Inside a sheet metal hood, two cameras must look straight down and keep their aim. Their support runs from the inside of the hood's front wall to its rear plate, 615.48 mm apart, and is welded to both. From the front wall, the camera axes lie at 142.5 and 434.5 mm. Each camera weighs 190 g and has a flat side with two M3 threads, 6 mm deep, 20 mm apart along the hood and 21 mm above its lens mount. The cameras are screwed on from the far side of the support with M3 x 20 screws. The hood is coated after welding. Yearly quantity: 150.

One straight bar for both cameras gives them a common face, so they stay parallel to each other even if the hood's thin walls move a little.

I saw it from 6061-T6 flat bar, 19.05 x 38.1 mm, to 615.48 mm. Aluminium welds to an aluminium hood. The bar stands on edge, with its deeper side upright and its middle level with the camera threads. Its own 1.2 kg and the cameras come to 15.6 N, which bends it less than 0.01 mm even if the ends are only supported.

Two holes for each camera go through the 19.05 mm thickness, counterbored 3.5 mm for the heads. A 20 mm screw then reaches 20 - 15.55 = 4.4 mm into the camera's 6 mm thread: enough grip, and it cannot bottom out. The holes are drilled before welding, while the bar is still easy to clamp.

The part in build123d (millimetres):

```python
"""Camera beam. Carries both cameras, from the hood's back plate to its front wall. Origin in the plane of the face that they lie on, 306.98 behind the inside of the front wall and at the height of their lens mounts, 1.95 below the bar; y points to the back plate, z up."""

from build123d import *

CLEAR = {2: 2.4, 3: 3.4, 4: 4.5, 5: 5.5, 6: 6.6, 8: 9.0, 10: 11.0}
HEAD = {2: 3.8, 3: 5.5, 4: 7.0, 5: 8.5, 6: 10.0, 8: 13.0, 10: 16.0}  # ISO 4762
SKIN = 1.52
MAST_Y = 660
BAR_W = 80
HOOD = (549, 617, 139)
HOOD_PLATE = 3.04
LIGHT_Y = (144, 436)
CAMERA = (29, 42)
CAMERA_BEAM = (19.05, 38.1)
CAMERA_SUNK = 3.5
X = Vector(1, 0, 0)
Y = Vector(0, 1, 0)


def half_section(*corners):
    """The sketch of a turned shape from (diameter, z) corners; a third number chamfers that corner."""
    points, plain = [], [Vector(c[0] / 2, c[1]) for c in corners]
    for k, corner in enumerate(corners):
        near = (plain[k - 1], plain[(k + 1) % len(plain)]) if len(corner) > 2 else ()
        points += [plain[k] + (other - plain[k]).normalized() * corner[2] for other in near] or [plain[k]]
    with BuildSketch(Plane.XZ) as section:
        with BuildLine():
            Polyline(*points, close=True)
        make_face()
    return section.sketch


def panel(plane, w, h, r=0, places=(Pos(),)):
    with BuildSketch(plane) as shape:
        with Locations(*places):
            RectangleRounded(w, h, r) if r else Rectangle(w, h)
    return shape.sketch


def formed_holes(places, *corners):
    cutter = Solid.revolve(half_section((0, corners[0][1]), *corners).face(), 360, Axis.Z)
    add([place * cutter for place in places], mode=Mode.SUBTRACT)


def counterbored(places, d, sunk, depth):
    formed_holes(places, (HEAD[d] + 1, 0), (HEAD[d] + 1, -sunk), (CLEAR[d], -sunk), (CLEAR[d], -depth), (0, -depth))


HOOD_Y = MAST_Y - BAR_W / 2 - HOOD_PLATE - HOOD[1] / 2


def camera_screws(x, y=0):
    return [Location(Plane((x, y + dy, CAMERA[1] / 2), Y, X)) for dy in (-10, 10)]


w, h = CAMERA_BEAM
with BuildPart() as beam:
    extrude(panel(Plane.XZ.offset(-HOOD[1] / 2), w, h, places=[Pos(w / 2, CAMERA[1] / 2)]), HOOD[1] - SKIN)
    counterbored([place for y in LIGHT_Y for place in camera_screws(w, y - HOOD_Y)], 3, CAMERA_SUNK, w)

result = beam.part
```
